The job: join a gear below to a propeller above, in each of the four rotor units of a toy drone. Heights are from the arm's seam.

- Two ball bearings with 3 mm bores guide it, at z -0.5 to 1.5 and z 18.5 to 20.5. It slides in from below.
- A plastic gear with a 2.93 mm bore is pressed on between z -3 and -0.5. Lift of 0.56 N must reach this part from above and pass into the gear's underside.
- The propeller's hub covers it from z 20.9. The hub closes over the shaft's end at z 27.2 with a 0.9 mm floor, and an M1.6 x 4 screw holds it there.
- 6.3 mN m must reach the propeller without relying on that screw. Customers change propellers.
- Mass counts, as the craft weighs 120 g.
- Yearly need: 200,000.

At 200,000 a year a headed steel pin is cheaper than a turned one, and the gear needs a head under it anyway. The head is 4.4 mm across and 0.9 mm thick, and the lift passes through it into the gear. The steel is C10C, which is soft enough to head.

The stem is ground to 2.99 mm, so it slides through both bearings and is 0.06 mm tight in the gear.

At the top, two flats 2.5 mm apart and 4.5 mm long drive the propeller, so the screw only holds it down. The thread is M1.6, 4 mm deep. The screw reaches 3.1 mm into it, after the hub's 0.9 mm floor.

To save mass, a 2 mm hole runs 14 mm up from the head. It removes 45% of the section there but only 20% of its bending stiffness. It stops at z 10.1, well below the upper bearing, where the overhung propeller bends the shaft most.

CAD program (CadQuery, mm):

```python
"""Rotor shaft."""

import cadquery as cq

GEAR_LOW = -3
SHAFT_D, SHAFT_TOP, SHAFT_HEAD_D, SHAFT_HEAD_H, FLATS, FLATS_L = 2.99, 27.2, 4.4, 0.9, 2.5, 4.5
SHAFT_BORE, SHAFT_BORE_L = 2, 14  # lightens its lower half, which bends least
PROP_SCREW_D = 1.6
TAP_DEPTH = 4
TAP_DRILL = 1.25
TAP_DRILL_DEPTH = 5


def make_rotor_shaft():
    shaft = (
        cq.Workplane("XY", origin=(0, 0, GEAR_LOW))
        .circle(SHAFT_D / 2)
        .extrude(SHAFT_TOP - GEAR_LOW)
        .faces(">Z")
        .edges()
        .chamfer(0.3)
    )
    head = (
        cq.Workplane("XY", origin=(0, 0, GEAR_LOW - SHAFT_HEAD_H))
        .circle(SHAFT_HEAD_D / 2)
        .extrude(SHAFT_HEAD_H)
        .faces("<Z")
        .edges()
        .chamfer(0.2)
    )
    y = (FLATS / 2 + 2) / 2
    flats = (
        cq.Workplane("XY", origin=(0, 0, SHAFT_TOP - FLATS_L))
        .pushPoints([(0, -y), (0, y)])
        .rect(4, 2 - FLATS / 2)
        .extrude(FLATS_L)
    )
    return (
        shaft.union(head)
        .cut(flats)
        .faces(">Z")
        .workplane(origin=(0, 0, SHAFT_TOP))
        .hole(PROP_SCREW_D, TAP_DEPTH)
        .faces(">Z")
        .workplane(origin=(0, 0, SHAFT_TOP))
        .hole(TAP_DRILL, TAP_DRILL_DEPTH)
        .faces("<Z")
        .workplane(origin=(0, 0, GEAR_LOW - SHAFT_HEAD_H))
        .hole(SHAFT_BORE, SHAFT_BORE_L)
    )


result = make_rotor_shaft()
```
